Behind the rear bearing of a coolant-fed spindle, this sleeve keeps seal leakage away from the bearing. Distances in mm from the bearing's back face, toward the tail.
- Bore around it: 28 diameter, through the head to 3.5 and on through a cap to 11.5. The sleeve lines the two up. An O-ring in the cap grips it from 3.5 to 5.
- Bearing: 28 outside; only its outer ring may be touched.
- Lock nut, turning: diameter 25, from 0 to 5. The spindle is 15 thick up to 5.5 and 5 beyond.
- Rotary seal 5 x 11 x 3 begins at 11.5 and needs backing against 20 bar.
- A guard seal 5 x 9 x 2 must sit between nut and rotary seal.
- The cap has 2 mm drain holes on two opposite sides, centred at 9.5.
- Speed up to 5,000 rpm; the leakage is emulsion. Make 300 a year.

Leakage has to leave between the two seals. I put the guard seal at 6 to 8 mm, just behind the nut, and drill a 2 mm cross hole at 9.5 mm. Outside that hole the sleeve is reduced to 24 mm, which leaves a ring space 2 mm wide. Leakage finds the cap's drains through it, whichever way the sleeve is turned.

The flat end backs the rotary seal from 7 mm diameter outward. At 20 bar the seal pushes with 2 N/mm² x π x (11² - 5²) / 4 = 151 N. The sleeve passes this to the bearing through a rim between 26 and 28 mm, so only the outer ring is loaded. It is 0.2 mm shorter than its space, so the cap's screws cannot squeeze it.

The 26 mm bore clears the turning nut by 0.5 mm and leaves a wall of 1 mm. Outside, 27.98 mm gives a close sliding fit that centres the cap. I turn it from stainless 420, because emulsion stands in it.

The part in OpenSCAD (millimetres):

```openscad
// Gland sleeve. The bearing's back face lies at z = 28 (LOCK_Z), and +z runs toward the tail.

$fn = 96;

SLIP = 0.02;
GAP = 0.2;  // left open so that a screw or nut clamps
EDGE = 0.5;
B71902 = [15, 28, 7];
REAR_BRG = 21;
NUT_ROOM = 26;
NUT_ROOF = 34;
TAIL_WAY = 7;
DRAIN_D = 2;
DRAIN_Z = 37.5;
DRAIN_RING = 24;
TAIL_SEAL_Z = 39.5;
GUARD_SEAL = [5, 9, 2];
EPS = 0.01;

// Turned piece from [diameter, z] pairs, closed along the axis.
module solid(outline) {
    rotate_extrude()
        polygon([
            [0, outline[0][1]],
            for (p = outline) [p[0] / 2, p[1]],
            [0, outline[len(outline) - 1][1]]
        ]);
}

function shaft_end(d, z) = [[d, z - EDGE], [d - 2 * EDGE, z]];

LOCK_Z = REAR_BRG + B71902[2];
SLEEVE_D = B71902[1] - SLIP;
SLEEVE_FROM = LOCK_Z + GAP;
SHOULDER_Z = DRAIN_Z - DRAIN_D / 2 - GAP;
GLAND_SLEEVE = [
    [SLEEVE_D, SLEEVE_FROM],
    each shaft_end(SLEEVE_D, SHOULDER_Z),
    [DRAIN_RING, SHOULDER_Z],
    [DRAIN_RING, TAIL_SEAL_Z]
];

// centres the cap, backs the rotary seal, and drains what leaks before it meets the guard seal
module sleeve() {
    difference() {
        solid(GLAND_SLEEVE);

        // Flat-bottomed holes, the last one through
        for (b = [
            [NUT_ROOM, NUT_ROOF],
            [GUARD_SEAL[1], NUT_ROOF + GUARD_SEAL[2]],
            [TAIL_WAY, TAIL_SEAL_Z + EPS]
        ])
            translate([0, 0, SLEEVE_FROM - EPS])
                cylinder(d = b[0], h = b[1] - SLEEVE_FROM + EPS);

        // Cross drain
        translate([-SLEEVE_D / 2, 0, DRAIN_Z])
            rotate([0, 90, 0])
                cylinder(d = DRAIN_D, h = SLEEVE_D);
    }
}

sleeve();
```
